- Purpose: connects the nose of a lift's side beam to the pin of a swing link. One sits on each face of the beam, in a driverless rack carrier.
- Datum: the pin's axis; x toward the beam, z up.
- Pin: 16 mm, crosswise. The swing link between the two ears is 10 mm thick with an end radius of 16 mm.
- Beam: 12 mm thick steel plate. Its end face is at x 26, and its flat side covers z −24 to 16 there, and more further in.
- The pin's grip allows 29 mm over both ears and the gap, with 0.8 mm of float.
- Load: 3.3 kN vertical on each pair, with the payload off centre; the link rocks by a few degrees.
- The pins on both sides of the vehicle must share one line.
- 800 a year.

The beam's own 12 mm thickness makes the fork: an ear on each side leaves 1 mm of air at each face of the 10 mm link. With 8 mm ears the fork is 28 mm wide, which the pin's 29 mm grip takes.

Each ear carries 1.65 kN on a 26 mm lever to the beam's end. That is 43 N m on 8 × 32²/6 = 1,365 mm³, or 31 MPa, so S355 has plenty in hand and matches the beam for welding. The ear laps the beam by 28 mm, which gives the welds length along top and bottom.

It is 70 mm long and 32 high. The pin's end is rounded nearly to the link's own 16 mm radius, and the root has 4 mm corners.

I have it laser cut with the hole under size. Drilling and reaming to 16 mm follow after welding, through all ears in line.

The part in FreeCAD (millimetres):

```python
"""Front ear, drawn flat: the pin's axis stands at x = -200, y = 135, the beam lies toward +x, y is the brief's z, and the thickness runs along z."""

import FreeCAD as App
import Part
from FreeCAD import Vector

LEAD_IN = 0.5
TUBE_X = 200
LUG_T = 8
LUG_Z = 85
LUG_R = 16
SWING_LINK = 50
PIN_D = 16
BEAM_HEAD_X = -174
EAR_LAP = 28


def upright_edges(plate, x):
    """The plate's edges along z that stand at x."""
    return [
        e for e in plate.Edges
        if abs(e.CenterOfMass.x - x) < 1e-4 and abs(e.CenterOfMass.z - LUG_T / 2) < 1e-4
    ]


def bore(d, length):
    """A bore up from z = 0, with a lead-in at each mouth."""
    r = d / 2
    lower = Part.makeCone(r + LEAD_IN, r, LEAD_IN)
    barrel = Part.makeCylinder(r, length - 2 * LEAD_IN, Vector(0, 0, LEAD_IN))
    upper = Part.makeCone(r, r + LEAD_IN, LEAD_IN, Vector(0, 0, length - LEAD_IN))
    return barrel.multiFuse([lower, upper])


SWING_Z = LUG_Z + SWING_LINK

root, tip, under, top = BEAM_HEAD_X + EAR_LAP, -TUBE_X - LUG_R, SWING_Z - LUG_R, SWING_Z + LUG_R

plate = Part.makeBox(root - tip, top - under, LUG_T, Vector(tip, under, 0))
plate = plate.makeFillet(4, upright_edges(plate, root))
plate = plate.makeFillet(LUG_R - 1, upright_edges(plate, tip))

result = plate.cut(bore(PIN_D, LUG_T).translated(Vector(-TUBE_X, SWING_Z, 0)))
Part.show(result)
```
